In a robot's wrist, a servo motor drives a greased reducer in line. Its flange doesn't fit the reducer's, so we need a part between them, 800 a year. It must centre one on the other and keep the grease in.

Datum: the reducer's mounting face, on the axis. The reducer has a 54 mm recess round this face, 4 mm deep, and inside the face a 36 mm bore with a chamfer for a 1.5 mm O-ring. Four M3 threads, 8 mm deep, lie on a 47 mm circle.

The motor's face must lie 10 mm behind the datum. The motor is 40 mm square, with a 30 mm pilot and four M4 clearance holes on a 46 mm circle. The gear's rotating cup, 35.4 mm across, starts 3.5 mm in front of the datum; the hub behind it is 16 mm.

The motor gives 0.96 N m at peak and weighs 0.63 kg. All of it must pass a 57 mm bore.

The two screw circles are almost the same, 47 and 46 mm, so they have to be staggered. The M3 screws to the reducer sit opposite the motor's flats and the M4 threads for the motor at its corners. The M3 heads then lie beside the 40 mm motor, 0.75 mm clear of it, and need no counterbores.

The body is a ring, 10 mm thick. Its outside, just under 54 mm, centres in the reducer's recess, and its 30 mm bore takes the motor's pilot. A 35.9 mm spigot enters the reducer's bore by 3 mm. It backs the O-ring in the chamfer and stops 0.5 mm short of the rotating cup.

A groove in the motor's face, 2 mm wide and 1.15 mm deep, takes a second 1.5 mm O-ring. It runs inside the motor's threads, so these stay out of the grease.

Stress is trivial at 0.96 N m. What matters is that the diameters run true, so it is turned from 7075-T6, then grooved, drilled and tapped.

CAD program (CadQuery, mm):

```python
"""J6 motor adapter."""

import cadquery as cq

NOSE_RECESS = 36
ADAPTER_D, ADAPTER_THICK, ADAPTER_CIRCLE, ADAPTER_RING = 54, 10, 47, 33
MOTOR_PILOT, MOTOR_CIRCLE, MOTOR_SCREW = 30, 46, 4
CORD = 1.5
CORD_GROOVE = (2, 1.15)
CLEAR = {3: 3.4, 4: 4.5, 5: 5.5, 6: 6.6}
FIT = 0.015  # off the radius of a pilot

profile = [
    (MOTOR_PILOT / 2 + 0.4, -ADAPTER_THICK),
    (ADAPTER_D / 2 - FIT, -ADAPTER_THICK),
    (ADAPTER_D / 2 - FIT, -0.4),
    (ADAPTER_D / 2 - 0.4, 0),
    (NOSE_RECESS / 2 - 0.05, 0),
    (NOSE_RECESS / 2 - 0.05, 2.5),
    (NOSE_RECESS / 2 - 0.5, 3),
    (MOTOR_PILOT / 2, 3),
    (MOTOR_PILOT / 2, 0.4 - ADAPTER_THICK),
]
part = cq.Workplane("XZ").polyline(profile).close().revolve(360, (0, 0, 0), (0, 1, 0))

# screw holes
part = (
    part.faces("<Z").workplane(origin=(0, 0, 0))
    .polarArray(ADAPTER_CIRCLE / 2, 0, 360, 4)
    .hole(CLEAR[3])
)

# O-ring groove
groove_width, groove_depth = CORD_GROOVE
part = (
    part.faces("<Z").workplane(origin=(0, 0, 0))
    .circle((ADAPTER_RING + CORD + groove_width) / 2)
    .circle((ADAPTER_RING + CORD - groove_width) / 2)
    .cutBlind(-groove_depth)
)

# motor threads
part = (
    part.faces("<Z").workplane(origin=(0, 0, 0))
    .polarArray(MOTOR_CIRCLE / 2, 45, 360, 4)
    .hole(MOTOR_SCREW)
)

result = part
```
